On a de-icing robot a hammer swings freely from a spinning crank, flies out, strikes an iced wire and folds back past it. Places are from the hammer's pivot.

- Crank: pivot 49 from its axis, up to 600 rpm, about ten blows a second.
- Crank fork: gap 8.4, cheeks 18 wide with round ends, slot root 26 from the pivot.
- Pivot: 6 mm shoulder screw in a bronze bush 6 x 8 x 8, pressed into the hammer.
- Fold: at least 60 degrees to either side of straight out.
- A soft pad, at least 4 thick, will be moulded round the tip and both sides. With it the hammer ends at 68.5 and is 26 wide. The pad must not fly off.
- Energy: at least 1 J at full speed, without the pad.
- Ice and water. 100 a year.

The energy has to sit far out, but the pivot end must fit an 8.4 fork. So the shank is 8 thick and the head, from 41 to 63.5, is 16. That makes 0.096 kg with its centre 34 from the pivot: ½ × 0.096 × 5.21² = 1.3 J.

The head starts at 41 to keep clear of the fork. The hammer folds 142 degrees before its shank meets the slot's root, and there the padded head's inner corner is still 15 from the crank's middle line, against cheeks that reach 9.

The steel is 18 wide, which leaves 4 on each side for the pad and 5 at the tip. Two hollows, 1.5 deep at 50, form a waist that holds the pad against the pull outward. But they run through the whole thickness and the flat faces stay bare, so alone they would let the pad be knocked off sideways, along the pivot. A 5 mm hole therefore crosses the head at 50, from hollow to hollow. The pad's designer is asked to fill it with a 5 mm bar that joins the pad's two sides. The tip's corners are rounded by 5 so they don't cut into the pad.

42CrMo4, milled from heat-treated bar, stands repeated blows without later hardening.

The part in OpenSCAD (millimetres):

```openscad
// Hammer.

$fn = 96;

CRANK_W = 18;
HAMMER_L = 68.5;  // includes the pad
HAMMER_T = 8;
HEAD_W = 26;  // includes the pad
HEAD_T = 16;
HEAD_FROM = 41;
HEAD_WAIST = [50, 1.5, 6];  // along, deep, radius
PAD_HOLE = 5;  // across the waist; the pad's two sides join through it
PAD_T = (HEAD_W - CRANK_W) / 2;
LEAD_IN = 0.4;
PRESS = 0.02;
SIDES = [-1, 1];
CORNER_R = 5;
eps = 0.01;

// A through bore of diameter d, down from z = 0, with a lead-in.
module bore(d, depth, lead_in = LEAD_IN) {
    rotate_extrude()
        polygon([
            [0, eps],
            [d / 2 + lead_in + eps, eps],
            [d / 2, -lead_in],
            [d / 2, -depth - eps],
            [0, -depth - eps]
        ]);
}

module hammer_outline() {
    along = HEAD_WAIST[0];
    deep = HEAD_WAIST[1];
    r = HEAD_WAIST[2];
    difference() {
        hull() {
            circle(CRANK_W / 2);
            for (side = SIDES)
                translate([HAMMER_L - PAD_T - 1 - CORNER_R, side * (CRANK_W / 2 - CORNER_R)])
                    circle(CORNER_R);
        }
        for (side = SIDES)
            translate([along, side * (CRANK_W / 2 + r - deep)])
                circle(r);
    }
}

module hammer() {
    difference() {
        union() {
            linear_extrude(HAMMER_T, center = true)
                hammer_outline();
            linear_extrude(HEAD_T, center = true)
                intersection() {
                    hammer_outline();
                    translate([HEAD_FROM, -HEAD_W])
                        square([HAMMER_L - HEAD_FROM, 2 * HEAD_W]);
                }
        }
        translate([0, 0, HAMMER_T / 2])
            bore(8 - PRESS, HAMMER_T);
        translate([HEAD_WAIST[0], 0, 0])
            rotate([90, 0, 0])
                cylinder(d = PAD_HOLE, h = CRANK_W, center = true);
    }
}

hammer();
```
